We need the adapter between a robot's tool flange and a bought welding torch. The torch is aimed by its key, so it must go back to the same angle after every change.

Datum is the tool face, which is the end of a spigot, 62 h7 and 6 high; lengths count outward. Angles count from the torch's key, anticlockwise as seen from the torch. The face has eight M4 threads, 9 deep, on a 56 circle at 22.5° and every 45° on, and a 4 mm pin standing 6 proud on the same circle at 45°.

The torch has a 30 mm shank with an 8 mm DIN 6885 key, 21 long over its round ends, and a shoulder of 40 diameter that must stop 23 from the face. The shank also reaches back 10 into the flange.

The tool axis can turn the torch with 38 N m at peak. Stay within the flange's 94 diameter. Heat and spatter; 300 a year.

Both neighbours are round and share an axis, so I turn the mount from 6061 bar. A 62.02 mm recess, 5.5 deep, drops over the spigot and bottoms on the tool face. A 30 mm bore takes the shank, and the body ends 23 mm out, where the torch's shoulder stops.

A broached keyway sets the torch's angle. At 38 N m the key pushes with 38 / 0.015 = 2.5 kN on about 3 × 13 mm, or 65 MPa, which 6061-T6 carries. The keyway is drawn 3.8 deep where DIN 6885 has 3.3; the key bears on its sides, so the extra room above it does no harm.

The eight M4 heads sink 14 mm deep, with 9 mm of metal left below. The pin enters a radial slot: the spigot centres the mount and the pin only clocks it.

Two M6 set screws hold the shank, one of them on the key. They enter at 0° and −90°, between the M4 holes. The body is 70 mm across, with an 82 mm rim at the flange.

The part in FreeCAD (millimetres):

```python
"""Torch mount. z = 0 is the rim's end, toward the robot; the tool face lies at z = 5.5, outward is +z, and the torch's key is on +x.
TOOL_FACE, MOUNT_END and TORCH_SET_X count outward from the robot's wrist joint."""

import math
import FreeCAD as App
import Part
from FreeCAD import Vector


def dowel_slot(u, v, level, high):
    """A slot that points at the axis: the pilot centres the piece, and the dowel only clocks it."""
    r, end = SLOT_WIDE / 2, SLOT_PLAY
    wire = Part.Wire([
        Part.LineSegment(Vector(-end, -r, 0), Vector(end, -r, 0)).toShape(),
        Part.Arc(Vector(end, -r, 0), Vector(end + r, 0, 0), Vector(end, r, 0)).toShape(),
        Part.LineSegment(Vector(end, r, 0), Vector(-end, r, 0)).toShape(),
        Part.Arc(Vector(-end, r, 0), Vector(-end - r, 0, 0), Vector(-end, -r, 0)).toShape(),
    ])
    slot = Part.Face(wire).extrude(Vector(0, 0, high))
    slot.Placement = App.Placement(Vector(u, v, level), App.Rotation(Vector(0, 0, 1), math.degrees(math.atan2(v, u))))
    return slot


def polar(r, angle):
    return r * math.cos(math.radians(angle)), r * math.sin(math.radians(angle))


def ring(count, d, start=0):
    return [polar(d / 2, start + 360 * k / count) for k in range(count)]


EDGE = 0.5
CLEAR = {3: 3.4, 4: 4.5, 5: 5.5, 6: 6.6, 8: 9, 10: 11}
SINK = {4: 8, 5: 10, 6: 11, 8: 14.5, 10: 17.5}
WRIST_DOWEL = 4
SLOT_WIDE, SLOT_PLAY, SLOT_DEEP = WRIST_DOWEL + 0.02, 0.5, 7  # for the tool pin
TOOL_FACE = 155
TOOL_SPIGOT = 62
TOOL_CIRCLE = 56  # eight M4 and one 4 H7 share this circle
MOUNT_LIP, MOUNT_GRIP, MOUNT_END, TORCH_SHANK, TORCH_SET_X, MOUNT_SPIN = 5.5, 9, 178, 30, 170, -22.5
TOOL_SCREWS, TOOL_PIN = ring(8, TOOL_CIRCLE, -MOUNT_SPIN), polar(TOOL_CIRCLE / 2, 22.5 - MOUNT_SPIN)
TORCH_KEY = 8
MOUNT_LONG = MOUNT_LIP + MOUNT_END - TOOL_FACE


def lathe(profile):
    """Revolves (radius, z) points about z."""
    points = [Vector(r, 0, z) for r, z in profile]
    face = Part.Face(Part.makePolygon(points + points[:1]))
    return face.revolve(Vector(0, 0, 0), Vector(0, 0, 1), 360)


def key_top(shaft, key):
    return shaft / 2 + key / 2 - 0.5


def keyway(shaft, key, start, end):
    """Keyway on +x for a DIN 6885 key; for one 8 wide it is 0.5 deeper than the standard's."""
    return Part.makeBox(key_top(shaft, key) + 0.3, key + 0.02, end - start, Vector(0, -key / 2 - 0.01, start))


rim, body = 82 / 2, 70 / 2
spigot, bore = (TOOL_SPIGOT + 0.02) / 2, TORCH_SHANK / 2
mount = lathe([
    # outside
    (rim - EDGE, 0), (rim, EDGE), (rim, 12 - EDGE), (rim - EDGE, 12),
    (body, 12), (body, MOUNT_LONG - EDGE), (body - EDGE, MOUNT_LONG),
    # inside
    (bore + EDGE, MOUNT_LONG), (bore, MOUNT_LONG - EDGE), (bore, MOUNT_LIP + EDGE), (bore + EDGE, MOUNT_LIP),
    (spigot, MOUNT_LIP), (spigot, EDGE), (spigot + EDGE, 0),
])
mount = mount.cut(keyway(TORCH_SHANK, TORCH_KEY, 0, MOUNT_LONG))

# tool screws, counterbored to leave MOUNT_GRIP under the head
for x, y in TOOL_SCREWS:
    hole = Part.makeCylinder(CLEAR[4] / 2, MOUNT_LONG - MOUNT_LIP + 2, Vector(x, y, MOUNT_LIP - 1))
    sink = Part.makeCylinder(SINK[4] / 2, MOUNT_LONG - MOUNT_LIP - MOUNT_GRIP + 1, Vector(x, y, MOUNT_LIP + MOUNT_GRIP))
    mount = mount.cut(hole).cut(sink)

# tool pin slot
mount = mount.cut(dowel_slot(*TOOL_PIN, MOUNT_LIP - 0.5, SLOT_DEEP + 0.5))

# torch set screws, M6
set_z = MOUNT_LIP + TORCH_SET_X - TOOL_FACE
mount = mount.cut(Part.makeCylinder(6 / 2, 23.5, Vector(0, -body - 0.5, set_z), Vector(0, 1, 0)))
mount = mount.cut(Part.makeCylinder(6 / 2, 23.5, Vector(body + 0.5, 0, set_z), Vector(-1, 0, 0)))

result = mount.removeSplitter()
Part.show(result)
```
